In a compressed-air ejector, this nozzle turns 6 bar air into the jet that pulls the vacuum; it should pass 210 Nl/min, and the vacuum round the jet is typically 45 %. Distances count from the rear face of the ejector housing. The housing offers a 15.5 mm bore, with a counterbore 17.3 mm wide and 2 mm deep at the face. 12 mm ahead it opens into a 16 mm barrel, which takes air from the vacuum room through one port in its top, 8 mm wide and from 17 to 29 mm ahead. A valve body is screwed on behind and feeds air through a 10 mm bore, 6 mm deep, which must be lined up with the housing. The mixing tube starts 27 mm ahead, on the same axis, with a mouth 5.3 mm wide that narrows to 4.2 mm. Supply pressure can reach 8 bar. Two per ejector make 3,000 a year.

A choked throat of 1.9 mm passes about 210 Nl/min at 6 bar. Behind it the bore opens to 2.8 mm over 5 mm, an area ratio of 2.2. That expands 7 bar absolute to roughly 0.56 bar, the pressure in the room at 45 % vacuum, so the jet leaves neither over- nor underexpanded.

The jet must enter a 4.2 mm tube, so it has to run true to the seat. Free-cutting brass C360 is turned, with throat, cone, seat and spigot cut in one chucking. The 6 mm inlet follows in a second.

The tip ends 3 mm short of the tube, on a slender nose that lets air in all round. A 17 mm collar, 2 mm thick, is trapped in the counterbore by the valve body, so no fastener is needed. The spigot, 5 mm long, enters the valve body and lines it up. An O-ring on seat and spigot, each squeezed by 17 %, keeps supply air out of the vacuum.

The model, in CadQuery:

```python
"""Drive nozzle. A Laval nozzle; its spigot enters the valve body and locates it.

Its axis is Y, and the jet leaves toward -Y. The housing's rear face lies at y = 47 (FEED_Y), so a place d mm ahead of it is at y = 47 - d."""

import cadquery as cq
from math import radians, tan

GROOVE_W = 2
FEED_Y = 47
ROOM_REAR = 35
THROAT_D, JET_D, NOZZLE_BORE, NOZZLE_TIP_Y, THROAT_Y = 1.9, 2.8, 6, 23, (28, 34)
NOZZLE_SEAT_D, NOZZLE_COLLAR_D, NOZZLE_COLLAR_T, SPIGOT_D, SPIGOT_L = 15.5, 17, 2, 10, 5
NOZZLE_RING_Y, SPIGOT_RING_Y, NOZZLE_RING_D, SPIGOT_RING_D = 40, 49.4, 13, 7.5


def ring_groove(r, root_d, middle, way=1):
    """The four corners of an O-ring groove in a turned outline that runs along way."""
    first, last = middle - way * GROOVE_W / 2, middle + way * GROOVE_W / 2
    return [(r, first), (root_d / 2, first), (root_d / 2, last), (r, last)]


NOZZLE_R, SPIGOT_R, SPIGOT_END = NOZZLE_SEAT_D / 2 - 0.1, SPIGOT_D / 2 - 0.04, FEED_Y + SPIGOT_L
NOZZLE_FRONT = [(2.4, NOZZLE_TIP_Y), (5, ROOM_REAR), (NOZZLE_R - 0.5, ROOM_REAR), (NOZZLE_R, ROOM_REAR + 1), (NOZZLE_R, FEED_Y - NOZZLE_COLLAR_T),
                (NOZZLE_COLLAR_D / 2, FEED_Y - NOZZLE_COLLAR_T)]
NOZZLE_REAR = [(NOZZLE_COLLAR_D / 2, FEED_Y), (SPIGOT_R, FEED_Y), (SPIGOT_R, SPIGOT_END - 0.6), (SPIGOT_R - 0.35, SPIGOT_END)]

nozzle = (
    cq.Workplane("XY")
    .polyline([(JET_D / 2, NOZZLE_TIP_Y), *NOZZLE_FRONT[:4], *ring_groove(NOZZLE_R, NOZZLE_RING_D, NOZZLE_RING_Y), *NOZZLE_FRONT[4:],
               *NOZZLE_REAR[:2], *ring_groove(SPIGOT_R, SPIGOT_RING_D, SPIGOT_RING_Y), *NOZZLE_REAR[2:], (NOZZLE_BORE / 2, SPIGOT_END), (NOZZLE_BORE / 2, THROAT_Y[1]),
               (THROAT_D / 2, THROAT_Y[1] - (NOZZLE_BORE - THROAT_D) / 2 / tan(radians(59))), (THROAT_D / 2, THROAT_Y[0])])
    .close()
    .revolve(360, (0, 0, 0), (0, 1, 0))
)

result = nozzle
```
